This cover closes a drone's right side and guides its cooling air. Measure x outward from the mid-plane, y aft of the bulkhead, z above the deck. Foam seals need 1 mm gaps at z = 0 and 122, y = 0 and 184. Frame bosses at x = 20 take M3 screws at y = 36 and 176, z = 13 and 86; top-cover screws enter at x = 50, y = 6 and 152. A battery slides in from aft, filling x = 24.5 to 74, y = 27 to 188, z = 3 to 94, with a 4 mm wide top rail and a 9 x 28 mm forward plug at x = 36, the plug at z = 48.5; its socket's face, at y = 21.8, needs a 1 mm gap for a foam seal too. Lenses with O-rings look out at y = 77, z = 110: two of 10 mm, 120 apart, and two of 8 mm, 11 apart. Their module lies on x = 53 and takes 2.2 mm screws at y = 60 and 94. A fan at y = 50, z = 51 feeds fins at x = 1 to 15, y = 83 to 159, z = 34 to 92. A water-repellent mesh, 20 x 74 mm, is glued inside the air intake. Rain; 20,000 yearly.

The battery leaves an odd space: a narrow spine beside it, a bay ahead and a slab above. I follow that space with one 2 mm PC-ABS moulding, 24 mm out at the spine, 52 at the bay and 61 at the slab. Slides form the plug's window, the battery's guides under the slab and the screw holes in the rim.

Twelve slots, 16 x 3 mm, let air into the bay. Inside, two ribs 20.5 mm tall run aft above and below the fins and stop 0.5 mm from the frame's web, so the fan's air is led along the fins, though 7 mm stays open over their tips, where some slips by. The lower rib has a 6 mm gap at the fan, for its lead.

Under the slab, two guides leave 0.25 mm each side of the battery's rail and flare at the rear, so the pack finds its way in. Raised rims lengthen the lens bores for their O-rings. The frame screws sit in 2 mm wells, and a ledge inside the foot takes the gate away from the gasket.

The model, in CadQuery:

```python
"""Right flank. Its two ribs duct the fan's air along the fins to the tail.

Drawn in the aircraft's axes: outward is -x, the bulkhead lies at y = -72 and the deck at z = 283.
"""

import cadquery as cq

WALL, DRAFT = 2, 1  # mouldings
INSIDE_R = WALL / 2  # where two moulded walls meet
CLEAR = {1.6: 1.8, 2: 2.2, 2.2: 2.5, 2.9: 3.3, 3: 3.3}  # clearance hole of each screw
PILOT = {2.2: 1.75, 2.9: 2.3}  # cored hole of each thread-forming screw
SIDES = (1, -1)
SEAL_GAP = 1
LENS_PLAY = 0.4
DECK_Z = 283
SLAB_Z = 380
RIM_Z = 405
BULKHEAD_Y = -72
BAY_Y = -47
TAIL_Y = 112
SPINE_END_Y = 116
SPINE_HALF = 24
BAY_HALF = 52
SLAB_HALF = 61
WALL_Z, FLANK_Y = (DECK_Z + SEAL_GAP, RIM_Z - SEAL_GAP), (BULKHEAD_Y + SEAL_GAP, TAIL_Y - SEAL_GAP)
RIM_SCREW_X, RIM_SCREW_Y, RIM_LUG = 50, (-66, 80), 8
RIM_HEIGHT = 1.5
RANGER_PITCH = 11
RANGER_D = 8
STEREO_D = 10
SIDE_BASE = 120
SIDE_EYE = (5, 393)
VISION_BOSS = 6
VISION_SCREW = 17
GRILLE_Z = 297
GRILLE_PITCH = 6
GRILLE_SLOTS = 12
KEEL_T = 2
GATE_LIP_Y, GATE_LIP = 50, (24, 3)  # a ledge inside each flank's foot keeps its gate off the deck gasket
FLANK_SCREWS, WELL_DEPTH = [(y, z) for y in (-36, 104) for z in (296, 369)], 2
FAN_AT = (-22, 334)
DUCT_Y = -45
DUCT_Z = (307, 381.4)
DUCT_WALL = 1.7
DUCT_R = 0.8
BATTERY_Z = 331.5
BATTERY_Y = (-45, SPINE_END_Y + 0.2)
BATTERY_HALF = 45.5
BATTERY_SEAM_X = 36
RAIL_HALF = 2
RAIL_PLAY = 0.25
GUIDE_T = 1.6
GUIDE_FLARE = (1.2, 8)
BLADE_PLUG = (9, 28)


def at_x(x):
    """Sketch plane (y, z), facing +x."""
    return cq.Workplane("YZ", origin=(x, 0, 0))


def at_y(y):
    """Sketch plane (x, z), facing -y."""
    return cq.Workplane("XZ", origin=(0, y, 0))


def at_z(z):
    """Sketch plane (x, y), facing +z."""
    return cq.Workplane("XY", origin=(0, 0, z))


def rect(u0, u1, v0, v1):
    return [(u0, v0), (u1, v0), (u1, v1), (u0, v1)]


def around(centre, width, height):
    return rect(centre[0] - width / 2, centre[0] + width / 2, centre[1] - height / 2, centre[1] + height / 2)


def pad(on, corners, depth, taper=0, radius=0):
    """Extrudes an outline from a plane, backward if the depth is negative; the taper narrows it on its way."""
    outline = cq.Sketch().polygon([*corners, corners[0]])
    if radius:
        outline = outline.vertices().fillet(radius)
    return on.placeSketch(outline).extrude(depth, taper=taper)


def pegs(on, spots, d, depth, draft=0):
    """Round bosses standing on a plane, d across at their root."""
    return on.pushPoints(spots).circle(d / 2).extrude(depth, taper=draft)


def pair(distance):
    return [(SIDE_EYE[0] + s * distance, SIDE_EYE[1]) for s in SIDES]


def windows(body, x, spots, d, depth):
    """Bores for lens barrels, each with a lead-in for the O-ring."""
    body = body.cut(pegs(at_x(x), spots, d + LENS_PLAY, depth, DRAFT))
    return body.cut(pegs(at_x(x), spots, d + 0.9, 0.3, 45))


def vision_seat(body, x, baseline):
    """Rimmed windows for a stereo pair and a rangefinder, with two bosses behind them."""
    body = body.union(pegs(at_x(x + WALL), pair(baseline / 2), STEREO_D + 7, RIM_HEIGHT, 35))
    body = body.union(pad(at_x(x + WALL), around(SIDE_EYE, RANGER_PITCH + 15, 15), RIM_HEIGHT, 35, 7))
    body = windows(body, x, pair(baseline / 2), STEREO_D, WALL + RIM_HEIGHT)
    body = windows(body, x, pair(RANGER_PITCH / 2), RANGER_D, WALL + RIM_HEIGHT)
    body = body.union(pegs(at_x(x), pair(VISION_SCREW), 5, -VISION_BOSS, DRAFT))
    return body.cut(pegs(at_x(x - VISION_BOSS), pair(VISION_SCREW), PILOT[2.2], VISION_BOSS - 0.3))


def rail_guide(front, back):
    """Outline of the outer rib beside a battery's rail, flared where it enters"""
    (out, length), inner = GUIDE_FLARE, BATTERY_SEAM_X + RAIL_HALF + RAIL_PLAY
    edge = [(inner, front), (inner, back - length), (inner + out, back)]
    return [*[(x + GUIDE_T, y) for x, y in edge], *reversed(edge)]


def flank_form(inset=0):
    """Narrow spine between the batteries, intake bay ahead of them, sensor slab above them."""
    spine = pad(at_x(0), rect(BULKHEAD_Y - 9, TAIL_Y + 9, DECK_Z - 9, RIM_Z + 9), SPINE_HALF - inset)
    bay = pad(at_x(0), rect(BULKHEAD_Y - 8, BAY_Y + 0.5 - inset, DECK_Z - 8, RIM_Z), BAY_HALF - inset, DRAFT)
    slab = pad(at_x(0), rect(BULKHEAD_Y - 7, TAIL_Y + 7, SLAB_Z - 0.5 + inset, RIM_Z + 7), SLAB_HALF - inset, DRAFT)
    slab = slab.faces(">X").edges("<Z").fillet(INSIDE_R + WALL - inset)
    form = spine.union(bay).union(slab).intersect(pad(at_x(0), rect(*FLANK_Y, *WALL_Z), SLAB_HALF + 1))
    if inset:
        bay_corner = cq.selectors.NearestToPointSelector((BAY_HALF, BAY_Y, BATTERY_Z))
        return form.edges("|Z").edges(bay_corner).fillet(INSIDE_R)
    bay_root = cq.selectors.BoxSelector((SPINE_HALF - 1, BAY_Y - 1, DECK_Z), (SPINE_HALF + 1, BAY_Y + 1, SLAB_Z))
    under_slab = cq.selectors.BoxSelector(
        (SPINE_HALF - 1, FLANK_Y[0] + 1, SLAB_Z - 1), (BAY_HALF + 1, FLANK_Y[1] - 1, SLAB_Z + 1)
    )
    return form.edges(bay_root + under_slab).fillet(INSIDE_R)


def make_left_flank():
    flank = flank_form().cut(flank_form(WALL))
    flank = flank.union(
        pad(at_x(SPINE_HALF - WALL), around((GATE_LIP_Y, WALL_Z[0]), GATE_LIP[0], 2 * WALL), -GATE_LIP[1], 3, 1)
    )
    flank = vision_seat(flank, SLAB_HALF - WALL, SIDE_BASE)

    guide = pad(
        at_z(SLAB_Z + 1),
        rail_guide(BATTERY_Y[0] + 2, FLANK_Y[1] - 1),
        BATTERY_Z + BATTERY_HALF + RAIL_PLAY - SLAB_Z - 1,
        DRAFT,
        0.6,
    )
    flank = flank.union(guide).union(guide.mirror("YZ", (BATTERY_SEAM_X, 0, 0)))

    grille = (  # air intake
        at_x(BAY_HALF)
        .pushPoints([((BULKHEAD_Y + BAY_Y) / 2 - 0.5, GRILLE_Z + k * GRILLE_PITCH) for k in range(GRILLE_SLOTS)])
        .slot2D(16, 3)
        .extrude(-WALL)
    )
    flank = flank.cut(grille)

    flank = flank.union(pegs(at_x(SPINE_HALF - WALL), FLANK_SCREWS, 11, -WELL_DEPTH, 15))
    flank = flank.cut(pegs(at_x(SPINE_HALF), FLANK_SCREWS, 7.4, -WELL_DEPTH, 15))
    flank = flank.cut(pegs(at_x(SPINE_HALF), FLANK_SCREWS, CLEAR[3], -5))

    plug = around((BATTERY_SEAM_X, BATTERY_Z), BLADE_PLUG[0] + 1.5, BLADE_PLUG[1] + 1.5)
    flank = flank.cut(pad(at_y(BAY_Y + 1), plug, 4, DRAFT, 1.5))  # for the battery's plug

    for y in RIM_SCREW_Y:
        lug = around((y, WALL_Z[1]), 5.4, 2 * RIM_LUG)
        flank = flank.union(pad(at_x(SLAB_HALF - WALL), lug, RIM_SCREW_X - 3 - SLAB_HALF + WALL, DRAFT, 1))
    flank = flank.intersect(pad(at_x(0), rect(BULKHEAD_Y, TAIL_Y, *WALL_Z), SLAB_HALF + WALL + RIM_HEIGHT))

    # These draw the top cover's edge down onto its gasket.
    return flank.cut(pegs(at_z(WALL_Z[1]), [(RIM_SCREW_X, y) for y in RIM_SCREW_Y], PILOT[2.2], 1.2 - RIM_LUG))


(low, high), back, lead, t, wall = DUCT_Z, FLANK_Y[1] - 0.5, FAN_AT[0], DUCT_WALL, WALL - SPINE_HALF
hood = [
    (lead - 3, low),
    (lead - 3, low + t),
    (DUCT_Y + t, low + t),
    (DUCT_Y + t, high - t),
    (back, high - t),
    (back, high),
    (DUCT_Y, high),
    (DUCT_Y, low),
]

duct = pad(at_x(wall), rect(DUCT_Y - WALL, back + WALL, low - WALL, high + WALL), -WALL)
for rib in (hood, rect(lead + 3, back, low, low + t)):
    duct = duct.union(pad(at_x(wall), rib, SPINE_HALF - WALL - KEEL_T / 2 - 0.5, 0.7, DUCT_R))
rib_roots = cq.selectors.BoxSelector((wall - 0.1, DUCT_Y - 1, low - 1), (wall + 0.1, back + 1, high + 1))
duct = duct.edges(rib_roots).fillet(DUCT_R)
duct = duct.intersect(pad(at_x(wall), rect(DUCT_Y - WALL, FLANK_Y[1], low - WALL, high), SPINE_HALF, 0.7))

result = make_left_flank().mirror("YZ").union(duct)
```
